Closing the outer side of a grapple tine's box, this part rubs against the heap and takes up to 70 kN along its length when the tip is pushed with 20 kN. Two side plates, 110 mm over their outer faces, carry it on their edges. Measured in mm from the tine's pivot, x outward and y up, those edges run at radius 345 about (325, -115) from 102 to 0 degrees, 15 straight down, then at radius 1,240 about (-570, -130) to the tip at y = -385, where the tine is 110 wide. A 6 mm plate inside the box also meets it, at x = 255. The shop needs 750 a year.

This is the box's outer flange and a wearing face at once, so it is 450 HB wear plate. At 10 mm thick and 128 mm wide near the bend, 70 kN gives 55 MPa even with no help from the side plates, which leaves plenty to wear away.

It is laser cut flat and rolled to two radii, 355 and 1,250 mm on the outside, with 15 mm of flat between them. Even the tighter one is 35 times the thickness, an easy bend for such hard plate.

The upper part is 130 mm wide and so stands 10 mm over each side plate. That ledge gives the fillet weld its corner and shields it from the scrap. From y = -130 down, the strip tapers to 122 mm at y = -365, which keeps a ledge of 6 mm for the 5 mm fillet. Over the last 20 mm it runs in to 110 mm, so that it meets the tip without a step to catch on. One straight taper to the tip would leave the ledge under 5 mm from y = -257 down, and so the last 128 mm of each joint without a corner for that fillet. With the run-in, only the last 17 mm is that narrow: there the fillet thins out with the ledge, and the weld to the tip holds the strip's end. The side plates keep their square edges.

The model, in CadQuery:

```python
"""Back strip."""

from math import asin, cos, degrees, radians, sin
import cadquery as cq

BOX_W = 110
BACK_CENTRE, BACK_R, BACK_LOW_R, BACK_START, BACK_FLAT, BACK_W, BACK_T = (325, -115), 355, 1250, 102, 15, 130, 10
TIP_Y = -385
LEDGE, RUN_IN = 6, 20  # least ledge for the 5 mm fillet, and the length above the tip in which it ends
BACK_LOW_CENTRE = (BACK_CENTRE[0] + BACK_R - BACK_LOW_R, BACK_CENTRE[1] - BACK_FLAT)
BACK_END = degrees(asin((BACK_LOW_CENTRE[1] - TIP_Y) / BACK_LOW_R))


def arc_point(centre, radius, angle):
    """The point of a circle at an angle in degrees."""
    return (centre[0] + radius * cos(radians(angle)), centre[1] + radius * sin(radians(angle)))


def back_line(inset):
    """The back of the tine, or a line that far inside it."""
    high = [arc_point(BACK_CENTRE, BACK_R - inset, a) for a in (BACK_START, BACK_START / 2, 0)]
    low = [arc_point(BACK_LOW_CENTRE, BACK_LOW_R - inset, a) for a in (0, -BACK_END / 2, -BACK_END)]
    return high + low


thickness = BACK_T
width = BACK_W
taper_y = BACK_LOW_CENTRE[1]

face, rear = back_line(0), back_line(thickness)
strip = (
    cq.Workplane("XY")
    .moveTo(*face[0])
    .threePointArc(face[1], face[2])
    .lineTo(*face[3])
    .threePointArc(face[4], face[5])
    .lineTo(*rear[5])
    .threePointArc(rear[4], rear[3])
    .lineTo(*rear[2])
    .threePointArc(rear[1], rear[0])
    .close()
    .extrude(width / 2, both=True)
)

# The sides taper from the full width at taper_y to the least ledge at knee_y, then run in to BOX_W at the tip
knee_y, knee_z = TIP_Y + RUN_IN, BOX_W / 2 + LEDGE
y_low, z_low = TIP_Y - RUN_IN, BOX_W / 2 - LEDGE
y_high, z_high = knee_y + 3 * (taper_y - knee_y), knee_z + 3 * (width / 2 - knee_z)
envelope = (
    cq.Workplane("YZ")
    .polyline([(y_low, -z_low), (knee_y, -knee_z), (y_high, -z_high), (y_high, z_high), (knee_y, knee_z), (y_low, z_low)])
    .close()
    .extrude(BACK_CENTRE[0] + BACK_R + thickness)
)

result = strip.intersect(envelope)
```
